- One of two supports that hold a transformer above a sheet-metal case floor.
- Datum: the rail's middle, on the floor; y runs along the core, x points away from the coils.
- The core's underside is 22.5 mm above the floor. The core leg on the rail is 20 mm wide and 100 mm long.
- M4 bolts come down through the core at x = 0, y = ±40 mm and end 8.5 mm above the floor. M4 screws come up through the floor on the same axes and end 6.5 mm above it. No spanner reaches either.
- Coils begin at x = -10.5 mm; 20 mm is free outwards, and ±53 mm along y. Beside one of the two rails, though, self-adhesive ribbon cable clips, 4.5 mm high, stand on the floor from x = 8.25 mm outwards.
- Load: half of a 2.6 kg transformer, 13 N.
- Indoor air. The part also earths the core.
- 1,000 a year.

Two threads face each other on one axis with no spanner access, so both horizontal faces must hold captive nuts. A channel gives those two faces from one blank: 22.5 mm high, 100 mm long, with 16 mm flanges. It is laser cut from 1.5 mm DC01, folded twice at 1 mm inside radius, and zinc plated.

The 5.4 mm holes take M4 clinch nuts. They lie on the middle of the flanges, which keeps a 7.9 mm nut 1.5 mm clear of the bend. The web is on the outer side, and the flanges end 2.5 mm short of the coils. The web's face, at x = 8 mm, passes the ribbon clips by only 0.25 mm, which is less than clips stuck down by hand can hold. They must be stuck down after the transformer is in, or the rail may land on one.

Strength is no issue. The load acts 7.25 mm from the web's centre: 13 x 7.25 = 94 N·mm on a section modulus of 100 x 1.5² / 6 = 37.5 mm³, or 2.5 MPa.

The model, in FreeCAD:

```python
"""Core rail."""

import FreeCAD as App
import Part
from FreeCAD import Vector

CLINCH_HOLE = {3: 4.2, 4: 5.4}
CASE_H = 74
SHEET = 1.5
BEND_R = 1
CORE_LEG = 40
CORE_STACK = 26
YOKE = CORE_LEG / 2
WINDOW_L = 1.5 * CORE_LEG
CORE_L = WINDOW_L + 2 * YOKE
RAIL_W, RAIL_H = 16, (CASE_H - CORE_STACK) / 2 - SHEET
BOLT_Y = (CORE_L - YOKE) / 2


def folded(width, height, length):
    """Sheet that is folded round a rectangle, along y."""
    outer = Part.makeBox(width, length, height)
    inner = Part.makeBox(width - 2 * SHEET, length, height - 2 * SHEET, Vector(SHEET, 0, SHEET))
    outer = outer.makeFillet(BEND_R + SHEET, [e for e in outer.Edges if e.BoundBox.YLength > length / 2])
    inner = inner.makeFillet(BEND_R, [e for e in inner.Edges if e.BoundBox.YLength > length / 2])
    return outer.cut(inner)


rail = folded(2 * RAIL_W, RAIL_H, CORE_L)
rail.translate(Vector(-1.5 * RAIL_W, -CORE_L / 2, 0))
rail = rail.common(Part.makeBox(RAIL_W, CORE_L, RAIL_H, Vector(-RAIL_W / 2, -CORE_L / 2, 0)))
for y in (-BOLT_Y, BOLT_Y):
    rail = rail.cut(Part.makeCylinder(CLINCH_HOLE[4] / 2, RAIL_H + 2 * SHEET, Vector(0, y, -SHEET)))

result = rail
Part.show(result)
```
